- Front frame of a delivery robot's head: it holds the touch screen, a camera and microphones.
- Datum: middle of the front face; x across, y up the face, depth rearward.
- Head shell behind: rim 286 x 190 with 42 mm corners and slightly bowed sides (radius 1,500), meeting this part at depth 4. It brings 2.9 mm tapping screws from behind at (±126, ±52), with seats at depth 12.
- Touch screen: picture 219 x 124, case 235 x 144 x 6, bonded from behind at depth 3.
- Camera: lens 7.6 mm across at (0, -81), its front at depth 1.8, looking out at a wide angle.
- Four microphone tubes, 1.7 mm across, 35 mm apart, centred on (0, 78).
- A finger or hand presses the screen with up to 140 N.
- Wiped daily with wet cloths; 1,500 a year.

The press goes from the screen into its bond and then through this frame to the shell. The bond overlaps the screen's case by 8 mm at the sides and 10 mm above and below, about 6,700 mm², so 140 N makes a mean of only 0.02 MPa. But the press pushes the screen off the back of the frame, so it pulls the bond and pries it too: the shell's rim holds the frame about 28 mm outside the middle of the side bonds. Over some 720 mm of bond 140 N is 0.19 N/mm, and 0.19 x 28 x 6 / 8² makes about 0.5 MPa at the bond's outer edge, and more for a press near a corner. That is too much for foam tape. The screen must be bonded with a two-part structural acrylic glue that holds at least 5 MPa on ABS and on the screen's case.

Moulded ABS gives frame, screw bosses and openings in one shot. The front wall is 3 mm thick, with a short rim down to the shell and an eased outer edge.

Four bosses reach back to the shell's seats at depth 12. They are 6.2 mm across at the tip, with 2.3 mm holes for the tapping screws. At x ±126 they clear the screen's case by about 5 mm.

The window is 219 x 124 mm, with a bevel 5 mm wide and 2 mm deep that lets fingers and cloths reach the picture's edge. The camera's 8 mm hole opens in a wide cone, so it doesn't cut the view. The microphone holes are 2 mm.

The model, in CadQuery:

```python
"""Bezel. The origin is the middle of the front face; z points out of the face, so what lies at depth 4 is at z = -4."""

import math
import cadquery as cq


def tan(degrees):
    return math.tan(math.radians(degrees))


def four(x, y):
    return [(i * x, j * y) for j in (-1, 1) for i in (-1, 1)]


WALL = 3.0  # moulded covers
PIN_DRAFT = 0.6
HEAD_PLAN = (143, 95, 1500, 1500, 42)  # half width, half length, radius of the sides, ends and corners
RIM_Z = -4
TOUCH_SIZE, TOUCH_BEVEL = (219, 124), 5
MIC_PITCH, MIC_V, FACE_CAMERA_V = 35, 78, -81
BEZEL_SCREWS = four(126, 52)
BEZEL_BOSS_W = -12


def centres():
    """The centres of the plan's side, corner and end arcs, in the quarter of +x and +y."""
    a, b, side, end, r = HEAD_PLAN
    x, y = a - r, b - r
    for _ in range(40):
        x = a - side + math.sqrt((side - r) ** 2 - y**2)
        y = b - end + math.sqrt((end - r) ** 2 - x**2)
    return cq.Vector(a - side, 0), cq.Vector(x, y), cq.Vector(0, b - end)


def barrel(z, inset):
    """A rectangle with bowed sides and round corners, set in by inset."""
    a, b, _, _, r = HEAD_PLAN
    s, c, e = centres()
    p, q = (c + (c - centre).normalized() * (r - inset) for centre in (s, e))
    m = c + ((p + q) * 0.5 - c).normalized() * (r - inset)
    return (
        cq.Workplane("XY", origin=(0, 0, z))
        .moveTo(p.x, p.y)
        .threePointArc((m.x, m.y), (q.x, q.y))
        .threePointArc((0, b - inset), (-q.x, q.y))
        .threePointArc((-m.x, m.y), (-p.x, p.y))
        .threePointArc((inset - a, 0), (-p.x, -p.y))
        .threePointArc((-m.x, -m.y), (-q.x, -q.y))
        .threePointArc((0, inset - b), (q.x, -q.y))
        .threePointArc((m.x, -m.y), (p.x, -p.y))
        .threePointArc((a - inset, 0), (p.x, p.y))
        .close()
        .val()
    )


def stack(rows):
    """A solid through (z, inset) rows of the plan."""
    return cq.Workplane(obj=cq.Solid.makeLoft([barrel(z, inset) for z, inset in rows], True))


def touch_outline(g=0.0):
    """The touch screen's rounded rectangle, grown by g."""
    width, height = TOUCH_SIZE
    return cq.Sketch().rect(width + 2 * g, height + 2 * g).vertices().fillet(1 + g / 2)


body = stack([(RIM_Z, 0), (-1, 0.1), (0, 1.2)])
body = body.cut(stack([(RIM_Z - 1, WALL), (-WALL, WALL + 0.1)]))

# screw bosses and their bores
boss_plane = cq.Workplane("XY", origin=(0, 0, BEZEL_BOSS_W))
bosses = boss_plane.pushPoints(BEZEL_SCREWS).circle(6.2 / 2).extrude(-BEZEL_BOSS_W - 2, taper=-1)
bores = (
    cq.Workplane("XY", origin=(0, 0, BEZEL_BOSS_W))
    .pushPoints(BEZEL_SCREWS)
    .circle(2.3 / 2)
    .extrude(-BEZEL_BOSS_W - 2.2, taper=PIN_DRAFT)
)
body = body.union(bosses).cut(bores)

# The bevelled opening over the touch screen.
touch_window = (
    cq.Workplane("XY", origin=(0, 0, 1 - WALL))
    .placeSketch(
        touch_outline(),
        touch_outline(TOUCH_BEVEL * 2).moved(cq.Location(cq.Vector(0, 0, 1 + WALL))),
    )
    .loft(ruled=True)
)
face_camera_cone = cq.Solid.makeCone(
    4, 4 + 3 * tan(60), 3, cq.Vector(0, FACE_CAMERA_V, -1.8), cq.Vector(0, 0, 1)
)
body = body.cut(touch_window).cut(cq.Workplane(obj=face_camera_cone))

# through openings for the screen, camera and microphones
screen = cq.Workplane("XY").placeSketch(touch_outline()).extrude(-WALL)
camera = cq.Workplane("XY", origin=(0, FACE_CAMERA_V, 0)).circle(4).extrude(-WALL)
mics = (
    cq.Workplane("XY", origin=(0, MIC_V, 0))
    .rarray(MIC_PITCH, 1, 4, 1)
    .circle(1)
    .extrude(-WALL)
)

result = body.cut(screen).cut(camera).cut(mics)
```
